- Job: keep a toy robot's shoe parallel to its body while the leg swings ±10°.
- Hip and ankle are 73 mm apart. This part runs beside them, 21 mm behind, between a fixed peg level with the hip and seats level with the ankle.
- Upper end: a 5 mm peg, 3.8 mm long, closed by a 6.5 mm washer head.
- Lower end: two shoe walls, each 2 mm thick, 4.6 mm apart, with 4.14 mm seats. The part comes up from below through a slot of 4 x 11.8 mm in the shoe's top.
- Worst load: 10 N on the toe, 50 mm ahead of the ankle, so 10 × 50 / 21 = 24 N, pulling or pushing.
- No regular lubrication.
- 400,000 a year.

For the shoe to stay parallel, the link must be exactly as long as the leg: 73 mm between centres.

Acetal slides dry on other plastics, and injection moulding makes the bearings with the bar. The bar is 6 x 3.4 mm, which passes the 4 mm slot. Pushed with 24 N it could buckle: π² × 2,700 × 19.7 / 73² gives 98 N, four times the load.

The upper end is an eye, 8.6 mm outside, bored about 5.2 mm for the peg. It is as thick as the bar, 0.4 mm less than the peg's length, so the washer head can't clamp it.

The lower end has a 4 mm pin on each side, 2.7 mm long, that spans its wall's full thickness. Low collars, 0.4 mm high, keep the bar central between the walls. The pins can't pass the slot, so the link stays in the shoe. A 1.6 mm hole cores them out and avoids a thick lump.

CAD program (build123d, mm):

```python
"""Leg link. Parallel to the leg and as long: the eye turns on the hip's peg, the pins in the shoe.
The origin is midway between eye and pins; y points up, and z runs along the pins."""

import math
from build123d import *

HIP_Z = 84
AXLE_Z = 11  # the ankle's height above the floor, as HIP_Z is the hip's
PLAY = 0.14
CORE_DRAFT = 0.6
LINK_T = 3.4
LINK_W = 6
LINK_EYE_D = 8.6
LINK_PEG_D = 5
LINK_PIN_D = 4
LINK_PIN_L = 2.7


def tan(degrees):
    return math.tan(math.radians(degrees))


half = (HIP_Z - AXLE_Z) / 2
with BuildPart() as link:
    with BuildSketch():
        SlotCenterToCenter(2 * half, LINK_W, rotation=90)
        with Locations((0, half)):
            Circle(LINK_EYE_D / 2)
    extrude(amount=LINK_T / 2, both=True)
    for diameter, reach in ((LINK_W - 0.8, 0.4), (LINK_PIN_D, LINK_PIN_L)):
        with Locations((0, -half)):
            Cylinder(diameter / 2, LINK_T + 2 * reach)
    with Locations((0, half)):
        Cylinder((LINK_PEG_D + PLAY + LINK_T * tan(CORE_DRAFT)) / 2, 2 * LINK_T, mode=Mode.SUBTRACT)
    mouths = link.edges(Select.LAST).filter_by(GeomType.CIRCLE)
    chamfer(mouths + link.edges().group_by(Axis.Z)[0] + link.edges().group_by(Axis.Z)[-1], 0.3)
    with Locations((0, -half)):  # cores the pins out
        Cylinder(0.8, LINK_T + 4 * LINK_PIN_L, mode=Mode.SUBTRACT)

result = link.part
```
